- Sliding floor of a robot's turning fork. A plastic tote, 580 by 300 and up to 50 kg, is dragged onto it from the front and pushed off again.
- Datum: the turn axis, at the level of the supports' tops; x forward.
- Supports: end walls 12 thick at x −341 and 367, and two lengthwise ribs 8 thick at y ±68.
- M5 threads in the walls at y ±172; tote guides share the screws.
- A sensor, 12 across, looks up at x 220, y −50.
- Below: bearing blocks at x −324 to −276, y ±170 to ±185, up to 12 under the datum.
- Beside: moving belt clamps start at y ±186, and with their screws reach 10 above the datum.
- The tote's leading edge may arrive 4 low.
- Everything must stay within 440 of the turn axis.
- 150 a year.

A tote dragged across at every pick needs a smooth, hard floor, so the tray is one piece of 2 mm DC01 sheet, laser-cut, folded and powder coated.

The front lip slopes down 5 at 20 degrees, which catches a tote that arrives 4 low. The lip's corners lie 426 from the turn axis, inside the 440.

The ribs carry the middle, but the tote overhangs them by about 80 on each side. The long edges are therefore turned down 20 as stiffeners. They stand at y ±183, 3 clear of the belt clamps, and start at x −270 because the bearing blocks are in the way behind that.

At both ends the sheet is flat and 354 wide, and lies on the walls. Four 5.5 holes take the shared screws. A 16 hole clears the sensor's view.

The model, in build123d:

```python
"""Tray. Its front lip is turned down, so that a tote rides onto it from a shelf that lies a little lower.

The turn axis is x = y = 0, and the supports' tops lie at z = 426.
"""

import itertools
import math
from build123d import *

AHEAD = (0, 1, 0)
UP = (0, 0, 1)
CLEAR = {3: 3.4, 4: 4.5, 5: 5.5, 6: 6.6, 8: 9, 10: 11}  # ISO 273 clearance holes
RAMP_ANGLE = 20
TRAY_Z = 428
FORK_BACK = -347
FORK_FRONT = 373
FORK_PLATE = 8
FORK_WALL = 12
TRAY = 2
TRAY_HALF = 177
TRAY_LIP = 5
WALL_XS = (FORK_BACK + FORK_WALL / 2, FORK_FRONT - FORK_WALL / 2)
RIB_Y = 68
RIB_LEAD_Z = 408
TOTE_GUIDE_SCREW_Y = 172
REACH_X = -300
UNIT_SIZES = {"Servo drive": (36, 140, 100), "Contactor": (50, 56, 70), "Controller": (60, 150, 110), "Safety controller": (45, 120, 100), "Converter": (40, 150, 95),
              "Main fuse": (30, 56, 35), "Branch fuse": (30, 56, 35), "Floor camera": (50, 50, 45), "Fork drive": (75, 110, 24), "Fork camera": (20, 44, 50),
              "Sensor box": (40, 60, 22), "Photo eye": (16, 32, 28), "Overhang sensor": (32, 40, 35)}
TOTE_EYE_X = 220


def grid(xs, ys, zs):
    """Every point with one of these coordinates; a single number stands for itself."""
    return list(itertools.product(*(v if isinstance(v, (list, tuple)) else [v] for v in (xs, ys, zs))))


def about(centre, half):
    return (centre - half, centre + half)


def seat(at, out, x=None):
    """A place at a point, with its z along out."""
    return Plane(origin=at, x_dir=x, z_dir=out).location


def seats(points, out, frame=Location(), x=None):
    return [frame * seat(p, out, x) for p in points]


def outline(points, plane=Plane.XY):
    """A face through corners (u, v) or (u, v, radius)."""
    corners, edges = [], []
    for k, p in enumerate(points):
        here, radius = Vector(*p[:2]), p[2] if len(p) > 2 else 0
        a, b = ((Vector(*points[i % len(points)][:2]) - here).normalized() for i in (k - 1, k + 1))
        half = math.radians(a.get_angle(b)) / 2
        corners.append((here + a * (radius / math.tan(half)), here + (a + b).normalized() * (radius / math.sin(half) - radius), here + b * (radius / math.tan(half))) if radius else (here,))
    for corner, following in zip(corners, corners[1:] + corners[:1]):
        if len(corner) == 3:
            edges.append(Edge.make_three_point_arc(*corner))
        if (following[0] - corner[-1]).length > 1e-6:
            edges.append(Edge.make_line(corner[-1], following[0]))
    face = Face(Wire(edges))
    return plane * (face if face.normal_at().Z > 0 else -face)


def beside(points, distance):
    """The line that runs a distance to the left of these points."""
    ways = [(Vector(*b[:2]) - Vector(*a[:2])).normalized() for a, b in zip(points, points[1:])]
    lefts = [Vector(-w.Y, w.X) for w in ways]
    shifts = [(a + b) * (distance / (1 + a.dot(b))) for a, b in zip(lefts[:1] + lefts, lefts + lefts[-1:])]
    return [(p[0] + s.X, p[1] + s.Y) for p, s in zip(points, shifts)]


def folded(points, thick, plane=Plane.XY):
    """The section of a folded sheet whose metal lies left of the points. The inside radius is one thickness, or a corner's third number."""
    face, back = [p[:2] for p in points], beside(points, thick)
    for k in range(1, len(points) - 1):
        a, b, c = (Vector(*p[:2]) for p in points[k - 1:k + 2])
        inside, left = points[k][2] if len(points[k]) > 2 else thick, (b - a).cross(c - b).Z > 0
        face[k], back[k] = (*face[k], inside + thick * left), (*back[k], inside + thick * (not left))
    return outline(face + back[::-1], plane)


def across_x(x):
    """The plane at x, drawn in (y, z)."""
    return Plane.YZ.offset(x)


def drill(points, out, d, deep):
    """Holes into the face that looks along out."""
    with Locations(*seats(points, out)):
        Cylinder(d / 2, deep, align=(Align.CENTER, Align.CENTER, Align.MAX), mode=Mode.SUBTRACT)


def carried(frame, points):
    return [tuple((frame * Pos(*p)).position) for p in points]


TOTE_EYE = seat((TOTE_EYE_X, FORK_PLATE / 2 - RIB_Y, RIB_LEAD_Z), AHEAD, UP)  # on the right rib, looking up through the tray
EYE_LENS = (UNIT_SIZES["Photo eye"][0] / 2, 0, UNIT_SIZES["Photo eye"][2] / 2)

top, edge, lip = TRAY_Z, TRAY_HALF + 6, FORK_FRONT + 1
with BuildPart() as part:
    extrude(folded([(edge, top - 20), (edge, top), (-edge, top), (-edge, top - 20)], TRAY, across_x(REACH_X + 30)), FORK_FRONT - FORK_WALL - 1 - REACH_X - 30)
    extrude(folded([(lip + TRAY_LIP / math.tan(math.radians(RAMP_ANGLE)), top - TRAY_LIP), (lip, top), (FORK_BACK, top)], TRAY, Plane.XZ), TRAY_HALF, both=True)
    drill(grid(WALL_XS, about(0, TOTE_GUIDE_SCREW_Y), top), UP, CLEAR[5], TRAY)
    drill([(x, y, top) for x, y, _ in carried(TOTE_EYE, [EYE_LENS])], UP, 16, TRAY)  # for the tote sensor

result = part.part
```
